The thumb pushes this part down 7 mm to shed a pipette's tip, with up to 30 N. It closes the top of the grip, and heights are from the grip's underside. Inside, the grip is 26.4 mm wide at 112 mm up, with a back of 13.2 mm radius and a crowned front 14.4 mm ahead of the axis; it narrows downward by 0.55° a side. Its rim dips toward the front, to 101.5 mm up at 11.8 mm ahead of the axis and 99.2 mm up at 16 mm ahead, and the part may overhang it there. The plunger's tube, 16.8 mm across, slides through the middle. Round it a fixed guide 20 mm across ends 106.8 mm up at the axis, cut at 23° and falling toward the front. The load leaves by a 2.5 mm rod with a knurled top, 9 mm to the left of the axis and 9.5 mm ahead of it, ending at 110 mm. A 4 mm return spring round the rod stands on a ledge at 73 mm and is 24 mm long when fitted. Build rate is 20,000 a year.

The thumb presses on the middle while the rod resists in a corner, so the part wants to tilt. A skirt follows the grip's inside, and at the back a tail reaches down to 88 mm, 9 mm lower than the rest, to keep it upright.

The pad slopes 23° toward the front, parallel to the guide's end. At full travel it still clears the guide by about 0.6 mm. It is 2.6 mm thick, with a rounded nose and edges for the thumb. The hole for the plunger's tube has 0.2 mm of room and widens upward.

A boss in the corner takes the rod. Its hole is 0.06 mm under the rod's size and grips the knurl over 6 mm, with a tapered lead-in below. The boss ends at 97 mm, where the spring seats.

Polypropylene gives way to the knurl without cracking and wipes clean. The mould parts along the pad's sloping underside, so skirt and boss draw straight down.

The model, in CadQuery:

```python
"""Ejector button. A sloping thumb pad on a skirt. A tail at the back keeps it from tilting, and a boss takes rod and spring"""

from math import acos, degrees, hypot, radians, sqrt, tan
import cadquery as cq

HANDLE_Z = 93
BACK_R, FLANK_R, CROWN_R, FRONT = 14.4, 45, 28, 15.6
CORNER_R = 3.8
WALL = 1.2
BUTTON_H, BUTTON_SLOPE, BUTTON_T, BUTTON_TOP, BUTTON_NOSE_R, SKIRT_H, TAIL_H = 117.3, 23, 2.8, 121, 9, 97, 88
ROD_AT, ROD_D, ROD_Z, ROD_L, ROD_GRIP = (-9, -9.5), 2.5, 88.5, 114.5, 6
TUBE_R = 8.4


def flanks(inset=0):
    """The handle's back and flanks, run on until they meet."""
    r, big = BACK_R - inset, FLANK_R - inset
    centre = FLANK_R - BACK_R
    sweep = degrees(acos(centre / big))
    return (
        cq.Sketch()
        .arc((0, 0), r, 0, 180)
        .arc((centre, 0), big, 180, sweep)
        .arc((-centre, 0), big, -sweep, sweep)
        .assemble()
    )


def section(inset, level):
    """The handle's inside, and what fits into it."""
    r = BACK_R - inset
    flank_x, crown_y = BACK_R - FLANK_R, CROWN_R - FRONT
    to_flank, to_crown = FLANK_R - CORNER_R, CROWN_R - CORNER_R

    # centre of the rounded corner between flank and crown
    span = hypot(flank_x, crown_y)
    along = (to_flank**2 - to_crown**2 + span**2) / (2 * span)
    aside = sqrt(to_flank**2 - along**2)
    ux, uy = -flank_x / span, crown_y / span
    x, y = flank_x + along * ux + aside * uy, along * uy - aside * ux

    # where the corner runs into the flank and into the crown
    k = (FLANK_R - inset) / to_flank
    fx, fy = flank_x + k * (x - flank_x), k * y
    k = (CROWN_R - inset) / to_crown
    cx, cy = k * x, crown_y + k * (y - crown_y)

    return (
        cq.Workplane("XY", origin=(0, 0, level))
        .moveTo(r, 0)
        .threePointArc((0, r), (-r, 0))
        .tangentArcPoint((-fx, fy), relative=False)
        .tangentArcPoint((-cx, cy), relative=False)
        .tangentArcPoint((cx, cy), relative=False)
        .tangentArcPoint((fx, fy), relative=False)
        .tangentArcPoint((r, 0), relative=False)
        .close()
        .val()
    )


def drawn(inset, start, end, taper):
    """The section from one level to another; it narrows by the draft as it goes."""
    far = inset + abs(end - start) * tan(radians(taper))
    return cq.Workplane(obj=cq.Solid.makeLoft([section(inset, start), section(far, end)], True))


def cone(radius, start, end, taper, at=(0, 0)):
    """A round, drafted from one level to another."""
    height = abs(end - start)
    way = cq.Vector(0, 0, 1 if end > start else -1)
    return cq.Solid.makeCone(radius, radius - height * tan(radians(taper)), height, cq.Vector(*at, start), way)


def under_slope(height):
    """All that lies under the ejector pad's slope, which passes the axis at this height."""
    return (
        cq.Workplane("XY", origin=(0, 0, height))
        .transformed(rotate=(BUTTON_SLOPE, 0, 0))
        .rect(120, 120)
        .extrude(-80)
    )


seat = ROD_Z + ROD_L - ROD_GRIP - HANDLE_Z

# the skirt's hollow leaves the rod's boss standing
hollow = drawn(WALL + 1.8, TAIL_H, BUTTON_TOP, 0.7).cut(cone(2.5, SKIRT_H, BUTTON_TOP, -0.8, ROD_AT))
front = cq.Workplane("XY", origin=(0, 0, TAIL_H)).center(0, -15).rect(40, 20).extrude(SKIRT_H - TAIL_H, taper=3)
rod = cq.Workplane("XY", origin=(0, 0, seat)).center(*ROD_AT).circle(ROD_D / 2 - 0.03).extrude(ROD_GRIP)
skirt = (
    drawn(WALL + 0.27, BUTTON_TOP, TAIL_H, 0.65)
    .cut(hollow)
    .cut(front)
    .intersect(under_slope(BUTTON_H - BUTTON_T))
    .cut(rod)
    .cut(cone(ROD_D / 2 + 0.03, seat, SKIRT_H, -1.5, ROD_AT))
)

plan = flanks(WALL + 0.25).vertices("<Y").fillet(BUTTON_NOSE_R).reset()
p = (
    cq.Workplane("XY", origin=(0, 0, 100))
    .placeSketch(plan)
    .extrude(BUTTON_TOP - 100)
    .intersect(under_slope(BUTTON_H))
)
p = p.faces(">Z").edges("%LINE").fillet(12)
p = p.edges().filter(lambda e: e.Center().z > 101 and e.geomType() != "LINE").fillet(0.7)
p = (
    p.cut(under_slope(BUTTON_H - BUTTON_T))
    .union(skirt)
    .cut(cone(TUBE_R + 0.2, 110, 125, -0.7))
)

result = p
```
